Design the starboard runner on which a 57 kg underwater vehicle stands, and which houses its ballast. From the middle frame, aft positive, three legs with seats of 31.5 mm radius stand at -394, 0 and +394 mm; an M8 bolt with a 13 mm head enters each from below, 22 degrees inboard of upright, through a 50 mm round steel slug (164 mm long at the bow, 20 mm at the others). Brackets take M6 bolts 45 degrees outboard of the top at both end legs. End caps have 52 mm spigots 25 mm long and heads 25 mm long, with tips at -575 and +593 mm, and an M8 screw on top, 11 mm in from the head's shoulder. Each cap carries three steel trim discs on the end of its spigot, 50 mm across and 10 mm thick. It works in sea water to 150 m and must fill and empty by itself; 30 a year.

The legs' seats fix the outside at 63 mm, which is a stock PVC pressure pipe. With a 4.7 mm wall it takes the slugs and the caps' spigots, so it only needs sawing to 1,118 mm and drilling.

Each leg has a 9 mm hole for its bolt. Opposite it, a 14 mm hole lets the head and the key through, so the head pulls on the slug and clamps slug, pipe and leg together. These holes lie 22 degrees off the lowest line, outboard, so the line that touches the ground stays whole.

Trapped air would add up to about 1.9 litres of lift low down, where it works against stability. So there are 8 mm vents at the crown 15 mm from both faces of every slug, and one near each cap. Every vent has a drain of the same size below, on the line of the bolts' access holes.

CAD program (CadQuery, mm):

```python
"""Starboard skid: x is up, y inboard and z aft; the origin is on the pipe's axis at the middle frame."""

from math import cos, radians, sin
import cadquery as cq

FRAME_PITCH = 394
LEG_BOLT_LEAN = 22
SKID_L = 1168
SKID_R = 31.5
SKID_AFT = 9
SKID_WALL = 4.7
CAP_L, CAP_SCREW_FROM_TIP = 25, 36
CAP_SPIGOT = 25
VENT_D, VENT_FROM_SLUG = 8, 15
BOW_SLUG_L = 164
SLUG_L = 20
TRIM_T = 10
BRACKET_ANGLE = 45


def radial(angle):
    """A plane through the z axis, looking outward, with x along the cylinder."""
    out = (cos(radians(angle)), sin(radians(angle)), 0)
    return cq.Plane(origin=(0, 0, 0), xDir=(0, 0, 1), normal=out)


SKID_FROM, SKID_TO = SKID_AFT - SKID_L / 2 + CAP_L, SKID_AFT + SKID_L / 2 - CAP_L
FRAMES_AT = (-FRAME_PITCH, 0, FRAME_PITCH)
CAP_SCREWS_AT = (SKID_FROM + CAP_SCREW_FROM_TIP - CAP_L, SKID_TO - CAP_SCREW_FROM_TIP + CAP_L)
VENTS_AT = [*[z + way * (length / 2 + VENT_FROM_SLUG) for z, length in zip(FRAMES_AT, (BOW_SLUG_L, SLUG_L, SLUG_L)) for way in (-1, 1)],
            *[end + way * (CAP_SPIGOT + TRIM_T) for end, way in ((SKID_FROM, 1), (SKID_TO, -1))]]


def skid_holes(out):
    """The holes through one wall, as (diameter, angle, places along z)."""
    return [(9, -out * LEG_BOLT_LEAN, FRAMES_AT),
            (14, 180 - out * LEG_BOLT_LEAN, FRAMES_AT),
            (VENT_D, 0, VENTS_AT),
            (VENT_D, 180 - out * LEG_BOLT_LEAN, VENTS_AT),
            (6.6, out * BRACKET_ANGLE, FRAMES_AT[::2]),
            (8.5, 0, CAP_SCREWS_AT)]


out = -1

tube = (
    cq.Workplane("XY", origin=(0, 0, SKID_FROM))
    .circle(SKID_R)
    .circle(SKID_R - SKID_WALL)
    .extrude(SKID_TO - SKID_FROM)
)
for d, angle, places in skid_holes(out):
    drills = (
        cq.Workplane(radial(angle))
        .pushPoints([(z, 0) for z in places])
        .circle(d / 2)
        .extrude(SKID_R + 2)
    )
    tube = tube.cut(drills)

result = tube
```
